One pin carries the whole holding force of a toggle clamp, 26.7 kN, from a link in its middle to a roller at each end. From the middle plane, the link is 7.7 mm thick with a 14 mm bore, a slider with the same bore reaches 9.8 mm to each side, and the rollers' 12 mm bushes, lined with bronze and PTFE, lie from 10.2 to 20.2 mm; the grooves in which the rollers run have their floors at 20.5 mm. It is pushed in by hand during assembly in a greased housing, and 3,000 are needed a year.

This is a short beam. Each roller pushes with 13.3 kN at 15.2 mm from the middle, and the link spreads its load over 7.7 mm, so the centre sees 13.3 kN x 13.3 mm = 177 N m. On a middle of 13.97 mm diameter that is 660 MPa. A straight 12 mm pin would see about 1,040 MPa, so the pin is stepped.

I turn it from 100Cr6, harden it to 60 HRC and grind it. The 11.97 mm journals run in the bushes, and R0.4 eases the step, where the nominal stress is about 430 MPa.

The middle has 0.03 mm of play in link and slider, so the pin floats and goes in by hand. It needs no clip: at 40.4 mm long it ends 0.3 mm short of each groove's floor, which keeps it in place.

CAD program (CadQuery, mm):

```python
"""Roller pin. It floats in fork head and link, between the rollers that run on its journals."""

import cadquery as cq

LEAD_IN = 0.5
ROLLER_PIN_D = 14
PIN_PLAY = 0.03
ROLLER_JOURNAL_D, ROLLER_ROOT_R = 11.97, 0.4  # 12 f7 for its bushes
FORK_W = 19.6
ROLLER_W = 10
ROLLER_Z = 10.2
ROLLER_PIN = (ROLLER_PIN_D - PIN_PLAY, 2 * (ROLLER_Z + ROLLER_W))


def make_pin(size):
    return cq.Workplane("XY").cylinder(size[1], size[0] / 2).edges("%CIRCLE").chamfer(LEAD_IN)


result = (
    make_pin((ROLLER_JOURNAL_D, ROLLER_PIN[1]))
    .union(make_pin((ROLLER_PIN[0], FORK_W)))
    .edges("%CIRCLE")
    .filter(lambda e: abs(2 * e.radius() - ROLLER_JOURNAL_D) < 0.01 and abs(e.Center().z) < ROLLER_Z)
    .fillet(ROLLER_ROOT_R)
)
```
